This part houses the brush roller of a robot vacuum and leads its dirt to the bin; 40,000 are needed a year. From the middle of the roller's axis, the bristles sweep 46 mm across; at 111.5 mm to each side a 14 mm spigot carries the roller, and the right one must drop out downward; the left one belongs to a drive case with a 6 mm boss 12 mm above the axis, screws 20.7 mm before and behind it and 6 mm up, whose ears lie 13.3 mm outboard of the end wall, and up to 0.11 N m of torque. The base rests 7.2 mm below the axis, with screw posts level with the axis at (±60, 30 ahead) and (±50, 30 behind); a 60 x 16 mm air opening faces rearward 17 mm up and 54 mm behind, leaning 3°; a circuit board needs support 46 mm up at (±58, 5.5 behind), and a battery cover stands 19.1 mm ahead from 19 mm up.

Arch, duct, bearing seats and board posts all hang together here, so one ABS moulding replaces several parts and the leaks between them.

- The arch has a radius of 23.5 mm, 0.5 mm clear of the bristles, and a 2 mm wall. Its outside passes the battery cover by about 1.4 mm.
- Both spigot seats are slots open at the bottom, so the roller's right end can drop out.
- A hole in the left wall takes the drive case's boss. At 12 mm from the axis it holds the peak torque with 0.11/0.012 = 9 N.
- Posts on that wall reach out to the drive case's ears, and two more on the arch carry the board.
- The duct's walls are about 3 mm thick at the mouth, to give a gasket a flat face to stick to. That face leans 3°, like the opening it meets.
- The mould parts at the roller's axis. The duct and both end walls need slides.

The part in CadQuery (millimetres):

```python
"""Chamber, as it sits in the robot: z = 0 is the floor, the nose points to -y and the left side to +x; the roller's axis lies at y = -61.5, z = 22."""

import math
import cadquery as cq

WALL = 2.4
THIN = 2
DRAFT = 1
FINE = 0.6
COVE = 1
BOSS_D = 6
PILOT_D = 2.3
CLEAR_D = 3.2
EAR_D = 7.6
SEAM = 52
FLANGE_T = 1.7
ROLLER = (-61.5, 22)
CHAMBER_R, CHAMBER_X, CHAMBER_Z = 23.5, 111.5, 14.8
CHAMBER_SCREWS = [(60, -91.5), (-60, -91.5), (50, -31.5), (-50, -31.5)]
DUCT_X, DUCT_Z, DUCT_WALL = 30, (31, 47), 3
ROLLER_STAGE = (0.6, 12, 28)
DRIVE_H = 15
DRIVE_SCREWS = [(20.7, 6), (-20.7, 6)]
SPIGOT_D = 14  # of the two spigots that carry the roller, in the chamber's end walls
WELL_Y = (-5, 72)
LEAN = 3
BIN_Z, BIN_GAP = (19, 86), 1
GASKET_SEAT = 2.1
MAIN_Z = 68
MAIN_REAR = [(58, -56), (-58, -56)]


def polar(r, degrees, about=(0, 0)):
    return (about[0] + r * math.cos(math.radians(degrees)), about[1] + r * math.sin(math.radians(degrees)))


def slope(degrees):
    return math.tan(math.radians(degrees))


def pilots(places, z0, z1, on="XY"):
    """Cored holes for thread-forming screws, which enter at z0."""
    mouth, lead = (PILOT_D + 0.1) / 2, 0.3
    end = mouth - (z0 - z1) * slope(FINE)
    hole = (
        cq.Workplane("XZ")
        .polyline([(0, z0), (mouth + lead, z0), (mouth, z0 - lead), (end, z1), (0, z1)])
        .close()
        .revolve(360, (0, 0, 0), (0, 1, 0))
        .val()
    )
    return cq.Workplane(on).pushPoints(places).eachpoint(lambda at: hole.moved(at), True)


def posts(places, top, foot, d=BOSS_D, on="XY"):
    """Screw bosses that measure d at their top."""
    return (
        cq.Workplane(on)
        .workplane(offset=foot)
        .pushPoints(places)
        .circle(d / 2 + (top - foot) * slope(FINE))
        .extrude(top - foot, taper=FINE)
    )


def hood(r, lean):
    """The chamber's arch; its legs lean out by so many degrees and run into it without a kink, or lean in below the axis."""
    (y, z), foot = ROLLER, CHAMBER_Z - 0.01 * (lean > 0)
    half, level = polar(r, max(lean, 0), (0, z))
    spread = half + (level - foot) * slope(lean)
    return (
        cq.Workplane("YZ", origin=(-CHAMBER_X, 0, 0))
        .moveTo(y + half, level)
        .threePointArc((y, z + r), (y - half, level))
        .lineTo(y - spread, foot)
        .lineTo(y + spread, foot)
        .close()
        .extrude(2 * CHAMBER_X)
    )


def duct_body(length, grow=0):
    """The duct's bore, moved out by grow; it has its size at y = 0 and narrows toward -y."""
    r = 2 + grow
    x, low, high = DUCT_X + grow - r, DUCT_Z[0] - grow + r, DUCT_Z[1] + grow - r
    return (
        cq.Workplane("XZ")
        .moveTo(-x - r, low)
        .threePointArc(polar(r, 225, (-x, low)), (-x, low - r))
        .lineTo(x, low - r)
        .threePointArc(polar(r, 315, (x, low)), (x + r, low))
        .lineTo(x + r, high)
        .threePointArc(polar(r, 45, (x, high)), (x, high + r))
        .lineTo(-x, high + r)
        .threePointArc(polar(r, 135, (-x, high)), (-x - r, high))
        .close()
        .extrude(length, taper=FINE)
    )


(y, z), r, outer = ROLLER, CHAMBER_R, CHAMBER_R + THIN
duct = duct_body(-y - 1.5 - 2, DUCT_WALL + 0.3).mirror("XZ").translate((0, y + 1.5, 0))

# The duct ends on the plane on which its gasket lies
duct_z = sum(DUCT_Z) / 2
mouth_y = WELL_Y[0] - (duct_z - BIN_Z[0]) * slope(LEAN) - (GASKET_SEAT - BIN_GAP)
beyond = (
    cq.Workplane(cq.Plane(origin=(0, mouth_y, duct_z), xDir=(1, 0, 0), normal=(0, 1, slope(LEAN))))
    .rect(100, 100)
    .extrude(20)
)


def is_root(edge):
    """Whether an edge is one where the duct stands on the arch."""
    p = edge.positionAt(0.5)
    return abs(p.x) < CHAMBER_X - 1 and p.z > z + 1 and abs(math.hypot(p.y - y, p.z - z) - outer) < 0.01


chamber = hood(outer, -DRAFT).union(duct).cut(beyond)
chamber = chamber.edges().filter(is_root).fillet(COVE)

ears = (
    cq.Workplane("XY", origin=(0, 0, z))
    .pushPoints([(u, (v + y) / 2) for u, v in CHAMBER_SCREWS])
    .slot2D(30 + EAR_D, EAR_D, 90)
    .extrude(WALL, taper=DRAFT)
)
drive_places = [(y + u, z + v) for u, v in DRIVE_SCREWS]
drive_top = CHAMBER_X + DRIVE_H - FLANGE_T
chamber = (
    chamber.union(ears)
    .union(posts(MAIN_REAR, MAIN_Z, z + r - 2))
    .union(posts(drive_places, drive_top, CHAMBER_X - 1, on="YZ"))
)

hollow = (
    hood(r, DRAFT)
    .intersect(
        cq.Workplane("XY", origin=(0, y, CHAMBER_Z - 1))
        .rect(2 * (CHAMBER_X - 1.9), 60)
        .extrude(SEAM - CHAMBER_Z + 1, taper=FINE)
    )
    .faces("<X or >X")
    .edges("not <Z")
    .fillet(COVE)
)

# seats of the left and right spigots, open at the bottom
seat_r, entry_r = SPIGOT_D / 2 + 0.15, SPIGOT_D / 2 + 0.35
tilt = math.degrees(math.asin((entry_r - seat_r) / 10))
seats = (
    cq.Workplane("YZ", origin=(-CHAMBER_X - 1, 0, 0))
    .moveTo(*polar(entry_r, tilt, (y, z - 10)))
    .lineTo(*polar(seat_r, tilt, (y, z)))
    .threePointArc((y, z + seat_r), polar(seat_r, 180 - tilt, (y, z)))
    .lineTo(*polar(entry_r, 180 - tilt, (y, z - 10)))
    .close()
    .extrude(2 * (CHAMBER_X + 1))
)

# Takes the drive case's boss, which keeps the case from turning.
countershaft = ROLLER_STAGE[0] * (ROLLER_STAGE[1] + ROLLER_STAGE[2]) / 2
boss_r = (BOSS_D + 0.3) / 2
boss_hole = cq.Solid.makeCone(
    boss_r,
    boss_r - 3.8 * slope(FINE),
    3.8,
    cq.Vector(CHAMBER_X + 1, y, z + countershaft),
    cq.Vector(-1, 0, 0),
)

clearance = cq.Workplane("XY", origin=(0, 0, z)).pushPoints(CHAMBER_SCREWS).circle(CLEAR_D / 2).extrude(WALL)

result = (
    chamber.cut(hollow)
    .cut(duct_body(57))
    .cut(seats)
    .cut(cq.Workplane(obj=boss_hole))
    .cut(clearance)
    .cut(pilots(MAIN_REAR, MAIN_Z, z + outer))
    .cut(pilots(drive_places, drive_top, CHAMBER_X + 0.5, on="YZ"))
)
```
